- Closes one end of the box-shaped cage under a drone, and keeps the box from leaning over sideways.
- The cage is 334 mm wide and 196 mm high outside; the panel lies over its end. Datum: the centre of that face.
- M4 threads wait in the cage's corners at (±159.5, ±90) mm.
- A 17.5 kg battery lies on top of the cage. Sideways jolts of 3 g push 515 N, shared by two such ends.
- The cage's bays stay empty, so the end may be open.
- Hands grip near the corners when the drone is carried, alongside other bare edges.
- As light as possible; outdoor use.
- 200 a year.

About 260 N of sideways push is little for a sheet of this size, so weight leads. The panel is 1.5 mm 6061, 334 x 196 mm, laser-cut and anodised, with 4.5 mm screw holes near its corners, which are rounded to 3 mm.

Since the end may be open, twelve slots 15 mm wide are cut in a herringbone and take off 50 g. They slope, so the metal between them forms diagonal struts 23 mm wide, which brace the frame better than upright bars would. A solid band 29 mm high stays across the middle, and 18.5 mm along the top and bottom edges. A small triangle opens the middle of each row.

Through the slots the average shear stays below 1 MPa. The sheet's thickness is therefore set by handling, not by this load.

A laser leaves square edges, sharp enough to cut the hands that carry the drone. Before anodising, the panel is therefore deburred, and the edges of its outline, slots and holes are rounded to about 0.3 mm on both faces.

The model, in CadQuery:

```python
"""End panel."""

import math

import cadquery as cq

CLEAR = {3: 3.4, 4: 4.5, 5: 5.5, 6: 6.6, 8: 9}
PLATE = 2
PANEL_T = 1.5
CAGE_W = 334
CAGE_H = 196
PANEL_R = 3
EDGE_R = 0.3  # rounded after laser-cutting and before anodising, since hands grip the panel
SLAT_W, SLAT_PITCH, SLAT_FIRST, SLAT_RUN, SLAT_Z, GUSSET = 15, 43.5, 22.5, 28, (22, 72), (39, 34)
CUBE = 12
CUBE_X = CAGE_W / 2 - PANEL_T - CUBE / 2
CUBE_Z = CAGE_H / 2 - PLATE - CUBE / 2


def slats(rows):
    """A herringbone of slots, with a triangle in the middle of each row; rows: from where to where the slots rise."""
    rise = rows[1] - rows[0]
    middles = [(SLAT_FIRST + k * SLAT_PITCH + SLAT_RUN / 2, (rows[0] + rows[1]) / 2) for k in range(3)]
    slots = (
        cq.Workplane("XY")
        .pushPoints(middles)
        .slot2D(math.hypot(SLAT_RUN, rise) + SLAT_W, SLAT_W, math.degrees(math.atan2(rise, SLAT_RUN)))
        .extrude(PANEL_T)
        .mirror("YZ", union=True)
    )
    edge = rows[1] + SLAT_W / 2
    triangle = (
        cq.Workplane("XY")
        .polyline([(0, edge - GUSSET[1]), (GUSSET[0] / 2, edge), (-GUSSET[0] / 2, edge)])
        .close()
        .extrude(PANEL_T)
        .edges("|Z")
        .fillet(4)
    )
    return slots.union(triangle).mirror("XZ", union=True)


panel = (
    cq.Workplane("XY")
    .box(CAGE_W, CAGE_H, PANEL_T, centered=(True, True, False))
    .edges("|Z")
    .fillet(PANEL_R)
    .cut(slats(SLAT_Z))
    .faces(">Z")
    .workplane(origin=(0, 0, 0))
    .rarray(2 * CUBE_X, 2 * CUBE_Z, 2, 2)
    .hole(CLEAR[4])
    .faces("|Z")
    .edges()
    .fillet(EDGE_R)
)

result = panel
```
